Two live charging contacts, at 48 V and 20 A, have to stand on a steel post that is part of the chassis. Design what holds and insulates them.

The post's face is zero, and outward is positive. The post is 3 mm thick. Its upright opening is 14.4 mm wide, with end centres 21 mm apart, and a window of 24 x 14 mm crosses its middle. Around it are four M3 threads on a 26 mm square.

The contacts sit 21 mm apart, one above the other, with their tips at 22 mm. Each has a head 11 mm across and 9 mm high, with two flats 8 mm apart on its lowest 3 mm. Behind the head come a 7.5 mm shank, 16 mm long, and an M5 stud, whose nuts are tightened from behind. Four signal pins of 2 mm pass between the contacts, on a rectangle 13 mm wide and 5 mm high.

Insulation, location and a hold against turning all go into one piece of PA12. Powder printing makes its pockets and stepped bores without a tool.

The body is 64 mm square and 16 mm thick. Each head sinks 3 mm into a pocket 8.3 mm wide between its flats, so the contact can't turn while its nuts are tightened. The tips then stand at 16 - 3 + 9 = 22 mm.

Two sleeves, 14 mm in diameter and 6 mm long, pass through the post and stand 3 mm out behind it. They put 3 mm of nylon between each shank and the steel. The bore is 7.9 mm for the shank and narrows to 5.5 mm over the last 2 mm, which gives the stud's washer a wider face to pull on.

The signal pins get holes of 2.2 mm, and the four screws holes of 3.4 mm.

The part in CadQuery (millimetres):

```python
"""Contact block."""

import cadquery as cq

SIDES = (-1, 1)
LEAD_IN = 0.5
CLEAR = {3: 3.4, 4: 4.5, 5: 5.5, 6: 6.6, 8: 9}
BEZEL_Y = 357
FUNNEL_DEPTH, FUNNEL_FLOOR, FUNNEL_SCREWS = 68, 50, 26
CONTACT_D = 11
CONTACT_PITCH = 21
PILOT_GRID = (13, 5)
PILOT_D = 2
CONTACT_L = 35
CONTACT_THREAD = 14
CONTACT_SHANK = 7.5
CONTACT_NECK = 3
CONTACT_FLATS = 8
CONTACT_BLOCK = 64
SLEEVE_D = 14
SLEEVE_L = 6
TRAY_FRONT = -272

FUNNEL_L = BEZEL_Y - 1 + TRAY_FRONT
FUNNEL_BASE = FUNNEL_L - FUNNEL_DEPTH
CONTACTS = [(0, s * CONTACT_PITCH / 2) for s in SIDES]
CONTACT_STEP = CONTACT_THREAD + 2 - CONTACT_L


def make_contact_block():
    """Insulates the charging contacts: its sleeves pass through the post, and its pockets hold the contacts' flats."""
    pockets = (
        cq.Workplane("XY", origin=(0, 0, FUNNEL_BASE))
        .pushPoints(CONTACTS)
        .circle(CONTACT_D / 2 + 0.15)
        .extrude(-CONTACT_NECK)
        .intersect(
            cq.Workplane("XY").box(
                CONTACT_FLATS + 0.3, CONTACT_BLOCK, FUNNEL_BASE, centered=(True, True, False)
            )
        )
    )
    block = (
        cq.Workplane("XY")
        .box(CONTACT_BLOCK, CONTACT_BLOCK, FUNNEL_BASE, centered=(True, True, False))
        .edges("|Z")
        .fillet(FUNNEL_FLOOR / 2)
        .pushPoints(CONTACTS)
        .circle(SLEEVE_D / 2)
        .extrude(-SLEEVE_L)
        .faces("<Z")
        .edges()
        .chamfer(LEAD_IN)
        .cut(pockets)
    )
    return (
        block.faces(">Z")
        .workplane(origin=(0, 0, 0))
        .pushPoints(CONTACTS)
        .hole(CONTACT_SHANK + 0.4, 1 - CONTACT_STEP)
        .pushPoints(CONTACTS)
        .hole(CLEAR[5], FUNNEL_BASE + SLEEVE_L)
        .rarray(*PILOT_GRID, 2, 2)
        .hole(PILOT_D + 0.2, FUNNEL_BASE + SLEEVE_L)
        .rarray(FUNNEL_SCREWS, FUNNEL_SCREWS, 2, 2)
        .hole(CLEAR[3], FUNNEL_BASE + SLEEVE_L)
    )


result = make_contact_block()
```
